In a microplate stacker, this part raises a stack of plates, each 127.76 x 85.48 mm, on two level edges 71.5 mm above the carriage that it is screwed to. Take the lead screw's axis and the carriage's top as datum: the carriage is 24 mm wide and offers M3 holes on the line toward the guide, at -8, 8 and 30 mm, a 10 mm nut collar stands 3.5 mm proud, and the guide rail's face is 48 mm away. The edges rise astride a 53 mm wide spine, between rails 98 mm apart, and through slots 92.5 x 7 mm centred 43 mm to each side; the load is 50 N, twice the heaviest stack, spilt liquid must miss the 42 mm square motor below, and 1000 are made a year.

A U of 2 mm sheet does this in one piece: laser-cut, then two bends with 2 mm inside radii. The uprights centre on the slots at ±43 mm, leaving 5 mm to each rail. They are 90 mm long, so they support a plate's full width, pass the 92.5 mm slots, and stay 3 mm from the guide.

Two drain slots, 64 x 6 mm, sit 30 mm from the axis, outside the motor's edge at 21 mm. They leave the web only 26 mm of width, which is its weakest place. With 25 N on each upright, the moment there is 25 x 13 = 325 N mm, and 325 / (26 x 4 / 6) = 19 MPa. 5052-H32 carries that easily and bends without cracking. A 10.2 mm hole fits over the nut's collar. The sheet is anodised against spills and ethanol.

CAD program (CadQuery, mm):

```python
"""Lift fork, about the lead screw's axis. The carriage's top is at z = 51, and the guide is toward +y."""

import cadquery as cq

DRAIN_XS = (30, 54)
DRAIN_L = 64
DRAIN_W = 6
FORK_Z = 51
FORK_TOP = 122.5
FORK_X = 43
FORK_T = 2
FORK_Y = 45
SCREWS = {
    "lift nut": [(0, 8), (0, -8)],
    "fork": [(0, 30)],
}
CLEARANCE = {3: 3.4}

# a bent sheet, with inside radii of one thickness
inside = (
    cq.Workplane("XY", origin=(0, 0, FORK_Z + FORK_T))
    .box(2 * FORK_X - FORK_T, 2 * FORK_Y, FORK_TOP - FORK_Z, centered=(True, True, False))
    .edges("|Y and <Z")
    .fillet(FORK_T)
)

result = (
    cq.Workplane("XY", origin=(0, 0, FORK_Z))
    .box(2 * FORK_X + FORK_T, 2 * FORK_Y, FORK_TOP - FORK_Z, centered=(True, True, False))
    .edges("|Y and <Z")
    .fillet(2 * FORK_T)
    .cut(inside)
    .copyWorkplane(cq.Workplane("XY", origin=(0, 0, FORK_Z)))
    .pushPoints([(DRAIN_XS[0], 0), (-DRAIN_XS[0], 0)])
    .slot2D(DRAIN_L, DRAIN_W, 90)  # spills fall beside the motor
    .cutBlind(FORK_T)
    .pushPoints([(0, 0)])
    .circle(10.2 / 2)  # the nut stands through it as a collar
    .cutBlind(FORK_T)
    .pushPoints(SCREWS["lift nut"] + SCREWS["fork"])
    .circle(CLEARANCE[3] / 2)
    .cutBlind(FORK_T)
)
```
